Heights in mm, from the top of a small brass valve disc in a radiator cap. The stem joins that disc to a spring cup above a fixed seat, so that a light spring can hold the valve shut.

- Disc: 0.38 thick, 2.1 hole, just below zero.
- Rubber gasket on the disc: 1.5 thick, 3.0 bore. It must be held down to 1.2 round the stem.
- Seat: sheet from 2.3 to 2.76, with a 3.3 guide hole; flow ports begin 3.6 off the axis.
- Spring round the stem, above the seat: 4.2 inside.
- Cup: 0.3 thick, 2.1 hole, underside at 8.26.
- Stroke 1.5 downward; spring load 0.6 to 1.3 N.
- Disc and cup are fixed for good, the cup only after the stem has passed through the seat.
- Hot glycol coolant. Make 1,000,000 a year.

Loads are about 1 N, so the stem is sized by its neighbours and by how fast it can be made. Brass C260 wire, cold headed, wastes no metal and stays ductile enough to stake.

The shank is 3 mm, with 0.3 mm of play in the guide hole and room inside the spring. A collar 5 mm across has its underside at 1.2 mm and presses the gasket by 0.3 mm. It is 0.6 mm thick, so its top stays 0.5 mm under the seat when the valve is shut, and its 2.5 mm radius keeps clear of the ports.

Each end steps down to a 2.1 mm spigot. The shoulders, at zero and 8.26 mm, set the distance between disc and cup, and so the spring's preload, whatever the staking force. The spigot ends are spread to 2.8 mm over disc and cup. The upper end stays straight until the cup is on it.

CAD program (FreeCAD, mm):

```python
"""Vacuum stem."""

import FreeCAD as App
import Part
from FreeCAD import Vector

RIVET_EDGE_R = 0.4
RETAINER_T = 0.46
BOSS_H = 3.3
CROWN_H = 2.5
VAC_DISC_T = 0.38
VAC_GASKET_T = 1.5
VAC_BEAD_R = 0.8
VAC_SQUEEZE = 0.3  # of the gasket under the stem's collar
STEM_D = 3
COLLAR_D = 5
COLLAR_H = 0.6
COLLAR_R = 0.2
SPIGOT_D, STAKE_D, STAKE_H = 2.1, 2.8, 0.5
CUP_T = 0.3
VAC_FITTED = 5.5
PLATE_Z = BOSS_H + RETAINER_T
CROWN_Z = PLATE_Z + CROWN_H
CUP_Z = CROWN_Z + VAC_FITTED
VAC_Z = CROWN_Z - RETAINER_T - VAC_BEAD_R - VAC_GASKET_T
STEM_L = CUP_Z - VAC_Z
COLLAR_AT = VAC_GASKET_T - VAC_SQUEEZE

collar = Part.makeCylinder(COLLAR_D / 2, COLLAR_H, Vector(0, 0, COLLAR_AT))
rims = [e for e in collar.Edges if isinstance(e.Curve, Part.Circle)]
collar = collar.makeFillet(COLLAR_R, rims)
stem = Part.makeCylinder(STEM_D / 2, STEM_L).fuse(collar)

for way, z, t in ((-1, 0, VAC_DISC_T), (1, STEM_L, CUP_T)):  # staked at both ends
    axis = Vector(0, 0, way)
    spigot = Part.makeCylinder(SPIGOT_D / 2, t, Vector(0, 0, z), axis)
    stake = Part.makeCylinder(STAKE_D / 2, STAKE_H, Vector(0, 0, z + way * t), axis)
    stem = stem.fuse([spigot, stake])

stem = stem.removeSplitter()
low = -VAC_DISC_T - STAKE_H / 2
high = STEM_L + CUP_T + STAKE_H / 2
ends = [
    e
    for e in stem.Edges
    if isinstance(e.Curve, Part.Circle) and not low < e.Curve.Center.z < high
]
result = stem.makeFillet(RIVET_EDGE_R, ends)
Part.show(result)
```
